- The outer face of an insulated door on a vending vehicle; it must look flat and resist dents.
- Datum: x back from the vehicle's middle, z above the ground, in mm.
- Front door: its edge lies 1.5 ahead of the datum.
- Fixed panel behind: begins at x = 997.
- Cladding below: top edge at z = 534 up to x = 466, rising to 649 from x = 561.
- Roof frame above: its inner edge falls in a curve from z = 1354 at the middle to 1285 at x = 993.
- Window: a 5 thick pane, flush with this face, x 134 to 798, z from 790 up to 1228 in front and 1186 behind, corners 56 radius.
- Behind it a 15 thick foam core and a metal hinge bar are bonded on.
- Sun, rain and washing. Quantity 300 a year.

The door gets its stiffness from the bonded foam, so the skin can be a flat sheet. It only has to stay flat, resist a knock and hold paint outdoors. 5052 aluminium at 2 mm does this at about 2.4 kg, and a flat sheet needs no form or press tool.

Laser cutting follows the whole outline, with its curved top and the step in its lower edge. Gaps are 2 mm to the roof frame, 3 mm to the front door, 4 mm to the fixed panel and 5 mm to the cladding, enough for the door to swing and for hanging tolerances. The step's corners are rounded at 44 and 12 mm, in line with the panels below.

The window's opening runs 2 mm outside the pane all round, with 58 mm corners, which leaves an even joint for sealant. The skin has no screw holes, since hinge bar and core are bonded to its back. Its edges are broken before painting, so the paint does not thin out there.

The model, in CadQuery:

```python
"""Rear door skin.

Here x runs forward from the vehicle's middle, so the brief's x is -x; the outer face lies at y = -460.
"""

from math import asin, cos, degrees, radians, sin
import cadquery as cq

SIDE_Y = 460
BELT_Z, DOOR_Z = 652, 537
STEP_X = (465, 560)
ROOF_Z, ROOF_FLAT = 1427, 170
ROOF_R, ROOF_SLOPE = (5400, 350), 8.3  # radii of the roof's arcs, and the slope at which they meet
DOOR_X, PANEL_INSET, SKIN = 995, 75, 2
REAR_WINDOW = (-800, -132, 788, 1188, 1230)
WINDOW_R = 58


def on_arc(centre, r, slope):
    """The point of a roof arc, on the rear side, at a given slope."""
    return centre[0] - r * sin(radians(slope)), centre[1] + r * cos(radians(slope))


near, far = -1.5, -(DOOR_X - 2)
top = ROOF_Z - PANEL_INSET
r1, r2 = (r - PANEL_INSET for r in ROOF_R)
c1 = (-ROOF_FLAT, top - r1)
c2 = on_arc(c1, r1 - r2, ROOF_SLOPE)
end_slope = degrees(asin((c2[0] - far) / r2))  # where the roof arc meets the door's rear edge

side = cq.Workplane("XZ", origin=(0, -SIDE_Y, 0))

skin = (
    side.moveTo(near, DOOR_Z + 2)
    .lineTo(near, top)
    .lineTo(-ROOF_FLAT, top)
    .threePointArc(on_arc(c1, r1, ROOF_SLOPE / 2), on_arc(c1, r1, ROOF_SLOPE))
    .threePointArc(on_arc(c2, r2, (ROOF_SLOPE + end_slope) / 2), on_arc(c2, r2, end_slope))
    .lineTo(far, BELT_Z + 2)
    .lineTo(-(STEP_X[1] - 1), BELT_Z + 2)
    .lineTo(-(STEP_X[0] - 1), DOOR_Z + 2)
    .close()
    .extrude(-SKIN)
)
for x, z, r in ((STEP_X[1] - 1, BELT_Z + 2, 44), (STEP_X[0] - 1, DOOR_Z + 2, 12)):
    skin = skin.edges(cq.selectors.NearestToPointSelector((-x, -SIDE_Y + SKIN / 2, z))).fillet(r)

x0, x1, z0, top0, top1 = REAR_WINDOW
window = (
    side.workplane(offset=1)
    .polyline([(x0, z0), (x0, top0), (x1, top1), (x1, z0)])
    .close()
    .extrude(-(SKIN + 2))
    .edges("|Y")
    .fillet(WINDOW_R)
)

result = skin.cut(window)
```
